Crews pull a 31 kg underwater robot out of the sea by its tether. The tether's cable grip is shackled to a swinging arm on top of the robot; this is that arm.

Distances are from the pivot's axis, along the arm:
- Pivot barrel: 12 mm across, so its surface is at 6 mm.
- Socket on the barrel: bore 12.1 mm, mouth at 15 mm. The arm is fixed in it for good.
- Shackle: 5 mm pin, parallel to the pivot, between 70 and 90 mm out.
- The tether's slack tail, 6.4 mm thick, is tied along the arm at 60 mm, so nothing there may chafe it.

Loads at the shackle: 610 N along the arm, or 305 N sideways, parallel to the pivot. Sea water, with no care. 100 a year.

Sideways pull decides the section. With the shackle at 80 mm and the socket's mouth at 15, the lever is 65 mm. A solid 12 mm bar has a section modulus of 170 mm³, so it sees 305 x 65 / 170 = 117 MPa. Stainless steel 316 yields at about 205 even after welding, and stands the sea; it is blackened after welding.

The arm is turned from bar. It stays 12 mm thick to 23 mm from the pivot, then tapers to 10 mm at 72, because the bending fades toward the eye. The smooth cone gives the tied tail no edge to rub on.

A 5.5 mm hole, drilled across, takes the shackle's pin. Beside it 26 mm² of metal remain, which carry 610 N at 23 MPa. The tip ends 8 mm past the hole's centre and is rounded. The root is chamfered to enter the socket, where it is welded.

The model, in FreeCAD:

```python
"""Tether arm. A solid towing arm. The tether's cable grip is shackled to its eye, and the tether's unloaded tail is tied to its side."""

import math

import FreeCAD as App
import Part
from FreeCAD import Vector

LEAD_IN = 0.5
BARREL_D = 12
ARM_ROOT_D = 12
ARM_TIP_D = 10
ARM_TIP = 88
ARM_TIP_R = 2
EYE_AT, EYE_D = 80, 5.5  # for the 5 mm shackle of the tether's cable grip
SOCKET_TO = 15

root_r, tip_r = ARM_ROOT_D / 2, ARM_TIP_D / 2
round_x, round_z = tip_r - ARM_TIP_R, ARM_TIP - ARM_TIP_R
round_mid = ARM_TIP_R * math.sqrt(0.5)

tip_round = Part.Arc(
    Vector(round_x, 0, ARM_TIP),
    Vector(round_x + round_mid, 0, round_z + round_mid),
    Vector(tip_r, 0, round_z),
).toShape()
outline = Part.makePolygon([
    Vector(tip_r, 0, round_z),
    Vector(tip_r, 0, ARM_TIP - 2 * (ARM_TIP - EYE_AT)),
    Vector(root_r, 0, SOCKET_TO + 8),
    Vector(root_r, 0, BARREL_D / 2 + LEAD_IN),
    Vector(root_r - LEAD_IN, 0, BARREL_D / 2),
    Vector(0, 0, BARREL_D / 2),
    Vector(0, 0, ARM_TIP),
    Vector(round_x, 0, ARM_TIP),
])
arm_profile = Part.Face(Part.Wire([tip_round] + outline.Edges))
arm = arm_profile.revolve(Vector(0, 0, 0), Vector(0, 0, 1), 360)

eye = Part.makeCylinder(EYE_D / 2, ARM_TIP_D + 2, Vector(tip_r + 1, 0, EYE_AT), Vector(-1, 0, 0))

result = arm.cut(eye)
Part.show(result)
```
